At the stern of an underwater vehicle, buoyancy foam needs an open-ended box that floods freely and drains on deck; 2 a year. The foam is a block 135 mm wide, 206 mm high and 166 mm long with a slab 22 mm thick and 130 mm high on each side, and lifts with up to 49 N in any direction. Four frame rails, 20 mm square and centred 78 mm up or down and 78 mm to either side of the axis, run through the box and end level with its open rear, where a lid with a 221.6 mm square inside slips 20 mm over it and is held by screws in its top and bottom walls, 10 mm from the edge and 88 mm to either side of the axis; a bolt end reaches 7.5 mm in through the lid's middle. The lid has four 12 mm water holes, 25 mm up or down and 80 mm to either side of the axis.

The box carries no pressure, only 49 N of lift, so 3 mm walls in PETG are enough. It is printed solid: air trapped in a sparse filling would add lift that changes as the water gets in.

Its rear is 221 mm square, to slip into the lid with 0.3 mm on each side, and its front is 216 mm. Inside, at least 210 mm clears the 206 mm foam. The length of 178 mm is 3 mm of wall, 166 mm of foam and 9 mm for the bolt end.

The front wall has four 21.5 mm square holes, so the box slides over the rails and is located by them. Four 12 mm holes let water in and out, two each in the top and bottom walls. In the front wall, 40 mm up or down and 40 mm to either side of the axis, the foam against the wall would cover them. The highest and lowest openings left would be the gaps round the rails, 88.75 mm from the axis, so up to 0.33 litre of air would stay under the top wall and add 3.3 N of lift, and as much water would stay in on deck. The holes lie 88 mm to either side of the axis and 43 mm from the rear edge, where they clear the foam by 14.5 mm, the pads by 7 mm and the lid by 17 mm.

It prints standing on that front wall, open end up. Four pads inside thicken the top and bottom walls to 8 mm for the lid's self-tapping screws. Their undersides slope steeply, so they print without support. So do the water holes, whose round tops span only 12 mm.

CAD program (CadQuery, mm):

```python
"""Stern case. A flooded tub that slides over the long rails and holds the float.
z runs along the axis from the front wall's outer face to the open rear; y is up."""

import cadquery as cq

TAPPING_PILOT = 2.8
RAIL = 20  # slotted profile 20 x 20, slot 6
CAGE, CAGE_FRONT, LONG_RAIL = 176, -5, 1520
CAGE_RAIL = (CAGE - RAIL) / 2


def grid(pitch, at=0):
    return [(i * pitch[0] / 2, at + j * pitch[1] / 2) for j in (-1, 1) for i in (-1, 1)]


CASE_Y, CASE_FRONT, CASE_REAR, CASE_WALL, CASE_RADIUS = 1337, 216, 221, 3, 4
CASE_LENGTH = CAGE_FRONT + LONG_RAIL - CASE_Y
CASE_RAIL_HOLE, CASE_SCREW_AT, CASE_PAD = RAIL + 1.5, 10, (16, 5)
FLOOD_D = 12
FLOOD_AT = 43  # from the rear edge: in line with the pads, beside the foam and ahead of the lid
LID_SKIRT = 20


def rounded_square(size, radius, z):
    sketch = cq.Sketch().rect(size, size).vertices().fillet(radius)
    return sketch.moved(cq.Location((0, 0, z)))


RAIL_GRID = grid((2 * CAGE_RAIL, 2 * CAGE_RAIL))
CASE_PADS = [
    cq.Location((0, 0, 0), (0, 0, 1), turn) * cq.Location((0, at, 0))
    for turn in (90, 270)
    for at in (-CAGE / 2, CAGE / 2)
]

outside = cq.Workplane("XY").placeSketch(
    rounded_square(CASE_FRONT, CASE_RADIUS, 0),
    rounded_square(CASE_REAR, CASE_RADIUS, CASE_LENGTH - LID_SKIRT),
    rounded_square(CASE_REAR, CASE_RADIUS, CASE_LENGTH),
).loft(ruled=True)
inside = cq.Workplane("XY").placeSketch(
    rounded_square(CASE_FRONT - 2 * CASE_WALL, CASE_RADIUS - 2, CASE_WALL),
    rounded_square(CASE_REAR - 2 * CASE_WALL, CASE_RADIUS - 2, CASE_LENGTH - LID_SKIRT),
    rounded_square(CASE_REAR - 2 * CASE_WALL, CASE_RADIUS - 2, CASE_LENGTH),
).loft(ruled=True)
case = outside.cut(inside)

wall = CASE_REAR / 2 - CASE_WALL
pad = (
    cq.Workplane("XZ")
    .polyline([
        (wall + 1, CASE_LENGTH - LID_SKIRT - 2 * CASE_PAD[1]),
        (wall + 1, CASE_LENGTH),
        (wall - CASE_PAD[1], CASE_LENGTH),
        (wall - CASE_PAD[1], CASE_LENGTH - LID_SKIRT),
    ])
    .close()
    .extrude(CASE_PAD[0] / 2, both=True)
)
side = cq.Workplane("YZ", origin=(CASE_REAR / 2, 0, 0))
screw_hole = (
    side.center(0, CASE_LENGTH - CASE_SCREW_AT)
    .circle(TAPPING_PILOT / 2)
    .extrude(-(CASE_WALL + CASE_PAD[1]))
)
flood_hole = (
    cq.Workplane("YZ", origin=(CASE_REAR / 2, 0, CASE_LENGTH - FLOOD_AT))
    .circle(FLOOD_D / 2)
    .extrude(-2 * CASE_WALL)
)
for place in CASE_PADS:
    case = case.union(cq.Workplane(obj=pad.val().moved(place)))
for place in CASE_PADS:
    case = case.cut(cq.Workplane(obj=screw_hole.val().moved(place)))
    case = case.cut(cq.Workplane(obj=flood_hole.val().moved(place)))

rail_holes = (
    cq.Workplane("XY")
    .pushPoints(RAIL_GRID)
    .rect(CASE_RAIL_HOLE, CASE_RAIL_HOLE)
    .extrude(CASE_WALL)
    .edges("|Z")
    .fillet(1)
)
case = case.cut(rail_holes)

result = case
```
